- Floor of a camera aircraft's frame; carries arms, electronics and camera rails. 150 a year.
- Datum: plate centre, nose to -y, mm.
- Sits inside a 2 mm shell whose outer half outline runs (0,-229), (42,-224), (75,-208), (99,-177), (119,-135), (132,-84), (137,0), (134,80), (125,140), (107,185), (63,214), (0,222).
- Four arm blocks at radius 129 on the 45° diagonals: M4 at ±11 radially, ±18 across; M5 in the middle.
- Leg posts: M4 at (±97, ±16). Struts, 24 thick, lean 15° through (±123, ±26).
- M3: speed controllers at radii 54 and 98 along each diagonal, 16 to either side; distribution board (±35.4, 0), (0, ±35.4); switch (±17, 146); radio (±25, -175); fairings at radius 158 on the diagonals; rail clamps (±66.5 and ±89.5, ±145).
- Two 1.4 mm lamp leads pass at (0, 176).
- A grommet for a 12 mm hole in a 3 mm panel, at the centre.
- Each block pulls with 550 N in the plate's plane. Outdoors; live units stand on it.

The plate is a flat piece with many holes, so I rout it from 3 mm phenolic laminate. The grommet sets that thickness. Laminate insulates under the live units and needs no tooling.

Each arm block pulls with 550 N through four M4 screws. That is 138 N each, and 138 / (4 x 3) = 11.5 MPa of bearing pressure, which the laminate takes easily.

The outline follows the shell's plan 2.9 mm inside its outer face, leaving 0.9 mm to the 2 mm wall, so the shell drops over without forcing. Four slots, 27 mm wide, are open to the edge and reach in to 108 mm from the centre line. The leaning struts pass with 1.5 mm on either side.

Screw holes are plain clearance sizes, 3.4, 4.5 and 5.5 mm, since every thread is in a neighbour. The 12 mm hole in the middle takes the grommet for the camera's supply.

CAD program (CadQuery, mm):

```python
"""Belly plate."""

import math
import cadquery as cq

ARM_ANGLES = (225, 315, 45, 135)
SIDES = (-1, 1)
CLEAR = {2: 2.2, 2.5: 2.7, 3: 3.4, 4: 4.5, 5: 5.5}
PLATE = 3
SHELL_WALL = 2
SHELL_GAP = 0.3
HULL_PLAN = [(0, -229), (42, -224), (75, -208), (99, -177), (119, -135), (132, -84), (137, 0), (134, 80), (125, 140), (107, 185), (63, 214), (0, 222)]
BOSS_SCREW_RADIUS = 158
LEG_SLOT_WIDTH = 27
BLOCK_RADIUS = 129
BLOCK_SCREWS = [(x, y) for x in (-11, 11) for y in (-18, 18)]
MAIN_SWITCH_Y = 146
MAIN_SWITCH_SCREW_X = 17
HUB_SCREW_SQUARE = 50
ESC_RADIUS = 76
ESC_OFFSET = 16
ESC_SCREW_PITCH = 44
RADIO_Y = -175
RADIO_SCREW_X = 25
LIGHT_Y = 176
FEED_HOLE = 12
STRUT_Y = 26
BRACKET_X = 112
BRACKET_POSTS = [(-15, y) for y in (-16, 16)]
RAIL_X = 78
CLAMP_SCREW_X = 11.5
HANGER_Y = 145


def polar(radius, angle):
    return (radius * math.cos(math.radians(angle)), radius * math.sin(math.radians(angle)))


def pos(x, y):
    return cq.Location(cq.Vector(x, y, 0))


def turn(angle):
    return cq.Location(cq.Vector(0, 0, 0), cq.Vector(0, 0, 1), angle)


BLOCKS = [turn(a) * pos(BLOCK_RADIUS, 0) for a in ARM_ANGLES]
ESCS = [turn(a) * pos(ESC_RADIUS, ESC_OFFSET * side) for a in ARM_ANGLES for side in SIDES]
HUB = turn(45)
BRACKETS = [turn(a) * pos(BRACKET_X, 0) for a in (180, 0)]


def spots(places, points):
    """Where the points of each place lie in plan."""
    return [(place * pos(*p)).toTuple()[0][:2] for place in places for p in points]


def rail_clamp_spots(y, ways=SIDES):
    """The clamps' inboard (-1) and outboard (1) screws."""
    return [((RAIL_X + CLAMP_SCREW_X * k) * i, y * j) for i in SIDES for j in SIDES for k in ways]


BOSS_SPOTS = [polar(BOSS_SCREW_RADIUS, a) for a in ARM_ANGLES]
BLOCK_SPOTS = spots(BLOCKS, BLOCK_SCREWS)
ESC_HOLES = [(ESC_SCREW_PITCH / 2 * side, 0) for side in SIDES]
HUB_HOLES = [(HUB_SCREW_SQUARE / 2 * i, HUB_SCREW_SQUARE / 2 * j) for i in SIDES for j in SIDES]
RADIO_HOLES = [(RADIO_SCREW_X * side, 0) for side in SIDES]
MAIN_SWITCH_HOLES = [(MAIN_SWITCH_SCREW_X * side, 0) for side in SIDES]
UNIT_SPOTS = spots(ESCS, ESC_HOLES) + spots([pos(0, RADIO_Y)], RADIO_HOLES) + spots([HUB], HUB_HOLES) + spots([pos(0, MAIN_SWITCH_Y)], MAIN_SWITCH_HOLES)


def hull_outline(side, nose, tail):
    """The hull's plan, drawn in by so much at side, nose and tail."""
    width, front, back = max(x for x, _ in HULL_PLAN), -HULL_PLAN[0][1], HULL_PLAN[-1][1]
    half = [(x * (1 - side / width), y * (1 - (nose / front if y < 0 else tail / back))) for x, y in HULL_PLAN]
    points = half + [(-x, y) for x, y in half[-2:0:-1]]
    plan = HULL_PLAN + [(-x, y) for x, y in HULL_PLAN[-2::-1]]
    steps = [math.dist(a, b) for a, b in zip(plan, plan[1:])]
    parameters = [float(sum(steps[:k])) for k in range(len(plan))]
    return cq.Workplane("XY").spline(points, periodic=True, parameters=parameters, makeWire=True)


rim = SHELL_WALL + 3 * SHELL_GAP
plate = hull_outline(rim, rim, rim).extrude(PLATE)
plate = plate.cut(
    cq.Workplane("XY")
    .pushPoints([(HULL_PLAN[6][0] * i, STRUT_Y * j) for i in SIDES for j in SIDES])
    .slot2D(58, LEG_SLOT_WIDTH)
    .extrude(PLATE)
)
for d, points in ((CLEAR[4], BLOCK_SPOTS + spots(BRACKETS, BRACKET_POSTS)), (CLEAR[5], spots(BLOCKS, [(0, 0)])),
                  (CLEAR[3], UNIT_SPOTS + BOSS_SPOTS + rail_clamp_spots(HANGER_Y) + [(0, LIGHT_Y)]), (FEED_HOLE, [(0, 0)])):
    plate = plate.cut(cq.Workplane("XY").pushPoints(points).circle(d / 2).extrude(PLATE))

result = plate
```
